This part holds a robot vacuum's sprung right wheel arm in the chassis. Positions are (outboard, ahead, up) in mm from the wheel axis at the machine's mid-plane. The arm turns on a 4 mm pin along (96 to 127.5, 67, −14.5), with a 5 mm collar on its inboard 3 mm; a 31.4 mm round motor housing at (–, 53, 3) passes through, with a cam for the switch on it that reaches 38.4 mm from the pin's axis between 50° and 72° up from astern, and must be stopped at both ends of a 25° downward swing, with the machine's 31 N on the wheel. An 11 N spring pulls forward from (133.9, −41.8, 34); a microswitch with two 2 mm holes 6.5 mm apart sits at (101.6, 43.9, 25.1), tilted 36°; a plug with a 6.6 × 14 mm neck snaps into a 2.5 mm ledge at (85, 62, 26). Chassis bosses end at (74, 64, −7.7), (114, −51.5, −15.8) and (130, −51.5, −15.9), for 2.9 mm thread-forming screws from below; the chassis deck is 30 mm up, and 39.8 mm up above the wheel. Beside the wheel, only 103 to 109.5 outboard is free. Yearly need: 500,000.

Only 6.5 mm is free beside the wheel, so the carrier is a 3.2 mm plate there, from 104.5 to 107.7 mm outboard. Flanges at its front and rear stiffen it and lead to the two ears, the front one with one screw and the rear one with two.

The stop sets the material. With 31 N on the wheel, 67 mm from the pivot, and the motor housing 22.4 mm from it, the stop takes up to 31 × 67 / 22.4 = 93 N. I choose moulded PC for its toughness. A curved slot in the plate lets the housing swing, and its two ends are the stops, so no extra piece is needed.

The pin runs in a sleeve 31 mm long. Only a short length at each end is a straight bearing, about 28 mm apart; the drafted bore between them clears the pin. That spacing resists the wheel's sideways tilt.

An eye on the rear flange takes the spring. Two moulded pegs hold the switch, and a ledge at the front takes the plug.

The part in FreeCAD (millimetres):

```python
"""Right wheel carrier, mirrored from the left one.
x runs astern from the wheel axis, y up from the floor, 36 mm below that axis, and z inboard from 127.5 mm outboard; before the mirroring z runs outboard."""

import math
import FreeCAD as App
import Part
from FreeCAD import Vector

DRAFT = 0.6
LEAN = math.tan(math.radians(DRAFT))
CLEAR = 3.2
EAR_T = 3.3  # at the root
GRIP, PLAY = 0.04, 0.15  # interference of pressed parts, clearance of running ones
LEAD = 0.4  # lead-in of a hole that takes a pin or bush
SIDES = (1, -1)  # left, right
DECK_Z = 66
WHEEL_PLUGS = [(s * 85, -62) for s in SIDES]
PLUG_NECK = (6.6, 14)
LEDGE_Z = (59.5, 62)
TYRE_D = 72
AXLE = (0, TYRE_D / 2)
ARM_X = 127.5
PIVOT, PIVOT_D, PIVOT_COLLAR_D, PIVOT_BEARING, DROP = (-67, 21.5), 4, 5, 3, 25
WHEEL_MOTOR = (-53, 39)
SHROUD_R = 15.9
HORN = (-64, 70)
WHEEL_SPRING_X = 133.9
CARRIER_X, CARRIER_T, CARRIER_FRONT, CARRIER_REAR, CARRIER_Z = 104.5, 3.2, -73.5, 43.2, 17
SLEEVE_X = 96
FRONT_EAR_Z = 25.3
CARRIER_SCREWS = [((x, y), z + rise, z + EAR_T - rise) for x, y, z, root in ((74, -64, FRONT_EAR_Z, CARRIER_X), (114, 51.5, CARRIER_Z, CARRIER_X + CARRIER_T), (130, 51.5, CARRIER_Z, CARRIER_X + CARRIER_T))
                  for rise in [abs(x - root) * LEAN]]  # place, and z under and over the drafted ear
SWITCH_T = 5.8
SWITCH_PEGS = 6.5
SWITCH_AT, SWITCH_TURN = (-43.9, 61.1), -36  # wheel drop switch
CAM_R, CAM_FALL, CAM_FROM, CAM_RAMP = 38.6, 1.8, 50, (72, 78)  # about the pivot: the cam lets the switch go in the last fifth of the drop


def polar(r, angle, at=(0, 0)):
    return at[0] + r * math.cos(math.radians(angle)), at[1] + r * math.sin(math.radians(angle))


def bearing(a, b):
    return math.degrees(math.atan2(b[1] - a[1], b[0] - a[0]))


def polygon(points):
    """A flat face through 3D points."""
    return Part.Face(Part.makePolygon(points + points[:1]))


def grown(points, by):
    """The corners of a counterclockwise outline with its sides moved outward."""
    corners = []
    for a, b, c in zip(points[-1:] + points[:-1], points, points[1:] + points[:1]):
        u = Vector(b[0] - a[0], b[1] - a[1], 0).normalize()
        v = Vector(c[0] - b[0], c[1] - b[1], 0).normalize()
        k = by / (1 + u.dot(v))
        corners.append((b[0] + k * (u.y + v.y), b[1] - k * (u.x + v.x)))
    return corners


def plate(points, z0, z1, lean=DRAFT):
    """The counterclockwise outline extruded from z0 to z1, its sides leaning in on the way."""
    base = [Vector(x, y, z0) for x, y in points]
    if not lean:
        return polygon(base).extrude(Vector(0, 0, z1 - z0))
    inset = abs(z1 - z0) * math.tan(math.radians(lean))
    tip = [Vector(x, y, z1) for x, y in grown(points, -inset)]
    sides = [polygon([base[i - 1], base[i], tip[i], tip[i - 1]]) for i in range(len(base))]
    return Part.makeSolid(Part.makeShell([polygon(base), polygon(tip)] + sides))


def block(x0, x1, y0, y1, z0, z1):
    return plate([(x0, y0), (x1, y0), (x1, y1), (x0, y1)], z0, z1)


def post(at, d, z0, z1, lean=DRAFT):
    """A round boss or core, d across at z0 and narrower toward z1."""
    length = abs(z1 - z0)
    base, way = Vector(at[0], at[1], z0), Vector(0, 0, math.copysign(1, z1 - z0))
    if not lean:
        return Part.makeCylinder(d / 2, length, base, way)
    return Part.makeCone(d / 2, d / 2 - length * math.tan(math.radians(lean)), length, base, way)


def bore(at, d, z0, z1):
    return post(at, d, z0, z1, 0)


def lead_in(at, d, mouth, toward):
    """The funnel at the mouth of a hole."""
    return post(at, d + 2 * LEAD, mouth, mouth + math.copysign(2 * LEAD, toward - mouth), 35)


def plug_hole(at, top=DECK_Z):
    w, l, z = PLUG_NECK[0] + 2 * PLAY, PLUG_NECK[1] + 2 * PLAY, LEDGE_Z[0] - 0.5
    hole = Part.makeBox(l, top - z, w, Vector(at[1] - l / 2, z, at[0] - ARM_X - w / 2))
    return hole.makeFillet(0.4, [e for e in hole.Edges if e.BoundBox.YLength > 1])


WHEEL_SPRING_Y, LUG_W, LUG_T = CARRIER_REAR - 1.4, 3.6, 1.6  # the spring's hook hangs in an eye
LUG_Z = WHEEL_SPRING_X - ARM_X - LUG_T / 2


def spring_eye(end, root):
    tip = end - 2.2
    eye = Part.makeBox(root - tip, LUG_W, LUG_T, Vector(tip, HORN[1] - LUG_W / 2, LUG_Z))
    eye = eye.makeFillet(1.6, [e for e in eye.Edges if e.CenterOfMass.x < tip + 0.01 and e.BoundBox.ZLength > 1])
    return eye.cut(bore((end + 0.15, HORN[1]), 1.4, LUG_Z, LUG_Z + LUG_T))


def drop_cam(start, grow, z0, z1):
    """Room for the lobe on the motor's shroud, which keeps the drop switch pressed."""
    top, foot = [polar(r, a, PIVOT) for r, a in zip((CAM_R, CAM_R - CAM_FALL), CAM_RAMP)]
    beyond = (top[0] + 10 * (top[0] - foot[0]), top[1] + 10 * (top[1] - foot[1]))  # up the ramp, clear of the round
    sides = [polar(80, start, PIVOT), beyond, foot, polar(SHROUD_R - 4, 135, WHEEL_MOTOR), polar(CAM_R - 10, start, PIVOT)]
    return plate(grown(sides, grow), z0, z1).common(post(PIVOT, 2 * (CAM_R + grow), z0, z1))


def arm_slot(r, z0, z1):
    """The arc-shaped slot for the motor's shroud, r to each side of its path at z0 and narrower toward z1."""
    reach, way = math.dist(PIVOT, WHEEL_MOTOR), bearing(PIVOT, WHEEL_MOTOR)
    low, high = way - DROP + 1.3, way - 1.3
    tip = r - abs(z1 - z0) * LEAN

    def section(angle, points):
        return polygon([Vector(*polar(d, angle, PIVOT), z) for d, z in points])

    whole = [(reach - r, z0), (reach + r, z0), (reach + tip, z1), (reach - tip, z1)]
    half = [(reach, z0), (reach + r, z0), (reach + tip, z1), (reach, z1)]
    middle = section(low, whole).revolve(Vector(*PIVOT, 0), Vector(0, 0, 1), high - low)
    ends = [section(angle, half).revolve(Vector(*polar(reach, angle, PIVOT), 0), Vector(0, 0, turn), 180)
            for angle, turn in ((low, -1), (high, 1))]
    return middle.multiFuse(ends).removeSplitter()


def make_left_wheel_carrier():
    x0, x1 = CARRIER_X - ARM_X, CARRIER_X + CARRIER_T - ARM_X
    sleeve, (plug_x, plug_y) = SLEEVE_X - ARM_X, WHEEL_PLUGS[0]

    carrier = plate([(CARRIER_FRONT, CARRIER_Z), (-47, CARRIER_Z), (-43, 13.2), (CARRIER_REAR + CARRIER_T, 13.2), (CARRIER_REAR + CARRIER_T, DECK_Z), (CARRIER_FRONT, DECK_Z)], x0, x1, 0)
    taper = polygon([Vector(-80, 0, x1), Vector(-31, 0, x1), Vector(-46, 0, -11), Vector(-80, 0, -11)]).extrude(Vector(0, 70, 0))
    carrier = carrier.multiFuse([
        post(PIVOT, 9, x1, -0.2),
        post(PIVOT, 9, x0, sleeve),
        block(CARRIER_FRONT, CARRIER_FRONT + 2.8, CARRIER_Z, DECK_Z, x0, 69 - ARM_X),
        block(CARRIER_FRONT, CARRIER_FRONT + 3.4, CARRIER_Z, DECK_Z, x1, -1),
        block(CARRIER_FRONT + 1, -30, DECK_Z - 2.4, DECK_Z, x1, -12).common(taper),  # top flange, tapering off
        block(CARRIER_FRONT + 1, -59, FRONT_EAR_Z, FRONT_EAR_Z + EAR_T, x0, 69 - ARM_X),
        block(CARRIER_REAR, CARRIER_REAR + CARRIER_T, 13.2, DECK_Z, x1, 10),
        block(CARRIER_REAR + 1, 56.5, CARRIER_Z, CARRIER_Z + EAR_T, x1, 8),
        *[block(CARRIER_REAR + 0.3, CARRIER_REAR + 2.1, DECK_Z - 1, 73.5, LUG_Z, z) for z in (-18, 8.6)],
        spring_eye(WHEEL_SPRING_Y, CARRIER_REAR + 1),
    ]).removeSplitter()

    # the slot's ends stop the arm, on the shroud round its motor
    carrier = carrier.cut(arm_slot(SHROUD_R + x1 * LEAN + 0.53, x1, 79.5 - ARM_X))
    carrier = carrier.cut(drop_cam(CAM_FROM - DROP, 0.4, x1, x0))
    carrier = carrier.cut(post(AXLE, 24, x1, x0))

    pegs = [bore(polar(s * SWITCH_PEGS / 2, SWITCH_TURN, SWITCH_AT), 2 + GRIP, x0 - SWITCH_T, x0) for s in SIDES]
    ledge = block(CARRIER_FRONT + 1, plug_y + 9, *LEDGE_Z, x0, plug_x - 6 - ARM_X)  # carries the module's plug
    carrier = carrier.multiFuse(pegs + [ledge]).removeSplitter()
    carrier = carrier.cut(plug_hole(WHEEL_PLUGS[0]))

    # a straight bearing at each end
    for tool in (
        bore(PIVOT, PIVOT_COLLAR_D + PLAY, sleeve, sleeve + PIVOT_BEARING + LEAD),
        post(PIVOT, PIVOT_COLLAR_D + PLAY, sleeve + PIVOT_BEARING + LEAD, -PIVOT_BEARING - 0.2),
        bore(PIVOT, PIVOT_D + PLAY, sleeve, 0),
        lead_in(PIVOT, PIVOT_COLLAR_D, sleeve, 0),
    ):
        carrier = carrier.cut(tool)

    for (x, y), under, over in CARRIER_SCREWS:
        carrier = carrier.cut(Part.makeCylinder(CLEAR / 2, over - under + 2, Vector(y, under - 1, x - ARM_X), Vector(0, 1, 0)))
    return carrier.removeSplitter()


part = make_left_wheel_carrier()

result = part.mirror(Vector(0, 0, 0), Vector(0, 0, 1))
Part.show(result)
```
